- Covers the top of a pallet truck's drive end, round the tiller's neck; 150 a year.
- Datum: the neck's axis (x forward) and a frame plate, height 0.
- Neck: 90 mm across. A loose collar sits round it on three M5 screws, on a 118 mm circle.
- Supports: two stays at x = 130, y = ±281, tops at 88 mm, each with an M8 thread for a screw with a 46 mm washer; two brackets, 70 mm wide, x = -164 to -59, y = ±230, tops at 85 mm.
- A stop switch's 22 mm neck rises at x = -124, y = 230.
- Side walls: inner faces at y = ±385. Post plates stand inside them, from x = -96 to 23, faces at y = ±375, up to 68 mm.
- Front hood: its inner face is at x = 204, its top edge at 15 mm, with 112 mm corner radii. Its sides' inner faces are at y = ±384.5 behind the corners and widen to ±386 at the rear.
- A battery lid ends at x = -190.
- People lean on it; indoor use.

A shell some 770 mm wide, at 150 a year, suits vacuum forming: it needs a single mould, and 3 mm ABS stands knocks. Forming asks for draft and soft edges, so the walls lean 3 degrees and the top rounds into them with a 55 mm radius.

The top's underside lies at 85 mm. At the stays two conical bosses rise 3 mm higher and meet them at 88 mm. Loads right above stays and brackets go into steel. Between the brackets, though, the free rear edge spans 390 mm, and behind the neck's opening the skin is only 141 mm wide: alone, such a strip would give about 1.8 mm for each newton, and a lean of 200 N would put 92 N/mm² into it, past the 40 or so at which ABS yields. So a 3 mm steel plate of 3.5 kg lies under the flat top, from bracket to bracket and from the rear edge to the front shoulder, with a 140 mm opening round the neck and clear of switch and bosses. The program draws the cover alone; the plate is a piece of its own, cut from sheet with 10 mm corners: x = -186 to 141, y = ±250, with a 28 mm hole round the switch's neck. It is set in 1 mm of elastic glue, as ABS grows more than steel when it warms. The plate bears on the brackets, and their designer is asked to lower their tops by 4 mm, to 81 mm, for plate and glue; the stop switch comes down with its bracket, and its neck still stands 6 mm above the cover. Behind its opening the plate is 116 mm wide: a steel strip of that width gives about 4.5 mm under 200 N, at 112 N/mm², half of what mild steel bears. The bosses' 12 mm holes let the M8 screws find their threads.

At the front and its corners the lower rim tucks inside the hood with 1 to 2 mm of play; along the facets the gap is 5 to 7 mm, still too narrow for a finger. The rim stays 1.5 mm from the side walls. Notches clear the post plates by about 1 mm at the tightest corner, and 2 mm separates cover and lid.

After forming, a router trims the edges and cuts a 94 mm opening for the neck and 25 mm for the switch. A flat facet lies ahead of each post.

CAD program (build123d, mm):

```python
"""Top cover. The brief's datum lies at x = 354, z = 800 here; z is up."""

from math import acos, cos, radians, sin, tan
from build123d import *

CORNER = 115
SKIN = 3
COVER_Z0, COVER_Z1, COVER_HALF, COVER_X0, COVER_X1, SHOULDER, COVER_DRAFT = 808, 888, 383.5, 166, 557, 55, 3
BOSS_Z = 891
COVER_BOSS = (484, 281)
NOTCH_R = 6.5
PAD_NOTCH = (254, 380)
PAD_NOTCH_Y = 373
FACET, FACET_LEAN, FACET_YAW = (380, 380, 820), 8, 3
STOP_BUTTON = (230, 230)
TILLER_X = 354
NECK_D = 90
COLLAR_PCD = 118
SIDES = (-1, 1)  # right, left
CUT, KEEP = Mode.SUBTRACT, Mode.INTERSECT


def polar(r, angle, centre=(0, 0)):
    return (centre[0] + r * cos(radians(angle)), centre[1] + r * sin(radians(angle)))


def ring(pcd, n, start=0, centre=(0, 0)):
    return [polar(pcd / 2, start + 360 * k / n, centre) for k in range(n)]


def grid(size, centre=(0, 0)):
    """The four corners of a rectangle."""
    return [(centre[0] + i * size[0] / 2, centre[1] + j * size[1] / 2) for i, j in ((-1, -1), (1, -1), (1, 1), (-1, 1))]


def face_up(edges):
    face = Face(Wire(edges))
    return face if face.normal_at().Z > 0 else -face


def outline(*corners):
    """A face through corners (x, y) or (x, y, radius)."""
    points, ends = [Vector(c[0], c[1]) for c in corners], []
    for k, corner in enumerate(corners):
        p = points[k]
        u, v = (points[k - 1] - p).normalized(), (points[(k + 1) % len(points)] - p).normalized()
        r, half = corner[2] if len(corner) > 2 else 0, acos(max(-1, min(1, u.dot(v)))) / 2
        ends.append((p + u * r / tan(half), p + (u + v).normalized() * (r / sin(half) - r), p + v * r / tan(half)) if r else (p, None, p))
    edges = []
    for (a, middle, b), following in zip(ends, ends[1:] + ends[:1]):
        if middle is not None:
            edges.append(Edge.make_three_point_arc(a, middle, b))
        if (following[0] - b).length > 1e-6:
            edges.append(Edge.make_line(b, following[0]))
    return face_up(edges)


def rect(size, centre=(0, 0), r=0):
    return outline(*[(*p, r) for p in grid(size, centre)])


def area(x0, x1, y0, y1, r=0):
    return rect((x1 - x0, y1 - y0), ((x0 + x1) / 2, (y0 + y1) / 2), r)


def pad(face, z0, z1, on=Plane.XY, mode=Mode.ADD, taper=0):
    """Extrudes a sketch from z0 to z1 of a plane."""
    on = on if isinstance(on, Plane) else Plane(on)
    extrude(on.offset(z0) * face, amount=z1 - z0, dir=on.z_dir, mode=mode, taper=taper)


def block(x0, x1, y0, y1, z0, z1, r=0, mode=Mode.ADD):
    pad(area(x0, x1, y0, y1, r), z0, z1, mode=mode)


def holes(d, spots, z0=-50, z1=50, on=Plane.XY):
    on = on if isinstance(on, Plane) else Plane(on)
    add([Solid.make_cylinder(d / 2, z1 - z0, Plane(on.from_local_coords((*p[:2], z0)), z_dir=on.z_dir)) for p in spots], mode=CUT)


def spin(*profile, mode=Mode.ADD, on=Plane.XY):
    """Revolves a profile of (diameter, z) or (diameter, z, radius) about z."""
    on = on if isinstance(on, Plane) else Plane(on)
    section = on.location * Plane.XZ.location * outline(*[(p[0] / 2, *p[1:]) for p in profile])
    add(Solid.revolve(section, 360, Axis(on.origin, on.z_dir)), mode=mode)


def bosses(centres, inset):
    for c in centres:
        spin((0, 840), (92 - 2.1 * inset, 840), (58 - 1.45 * inset, BOSS_Z - inset, 7 - inset), (0, BOSS_Z - inset), on=Pos(*c))


def top_cover_body(inset):
    """The top cover's form, longer than the cover at its open ends."""
    flare = 20 * tan(radians(COVER_DRAFT)) - inset
    x1, half, r = COVER_X1 + flare, COVER_HALF + flare, CORNER - 4 + flare
    with BuildPart() as p:
        pad(outline((60, -half), (x1, -half, r), (x1, half, r), (60, half)), COVER_Z0 - 20, COVER_Z1 - inset, taper=COVER_DRAFT)
        fillet([e for e in p.edges().group_by(Axis.Z)[-1] if e.center().X > 100], SHOULDER - inset)
        for s in SIDES:  # the flat ahead of each post
            facet = Pos(FACET[0], s * FACET[1], FACET[2]) * Rot(0, 0, -s * FACET_YAW) * Rot(s * (FACET_LEAN - 90), 0, 0)
            pad(rect((700, 200)), -inset, 40, facet, CUT)
        bosses([(COVER_BOSS[0], s * COVER_BOSS[1]) for s in SIDES], inset)
    return p.part


with BuildPart() as p:
    add(top_cover_body(0))
    add(top_cover_body(SKIN), mode=CUT)
    block(COVER_X0, 600, -400, 400, COVER_Z0, 900, mode=KEEP)
    for s in SIDES:
        pad(rect((PAD_NOTCH[1] - PAD_NOTCH[0], 60), (sum(PAD_NOTCH) / 2, s * (PAD_NOTCH_Y + 30)), NOTCH_R), 800, 900, mode=CUT)  # clears the post pad
    holes(NECK_D + 4, [(TILLER_X, 0)], 860, 900)
    holes(25, [STOP_BUTTON], 860, 900)
    holes(5.5, ring(COLLAR_PCD, 3, 0, (TILLER_X, 0)), 860, 900)
    holes(12, [(COVER_BOSS[0], s * COVER_BOSS[1]) for s in SIDES], 860, 900)

result = p.part  # the steel plate glued under the flat top is a piece of its own
```
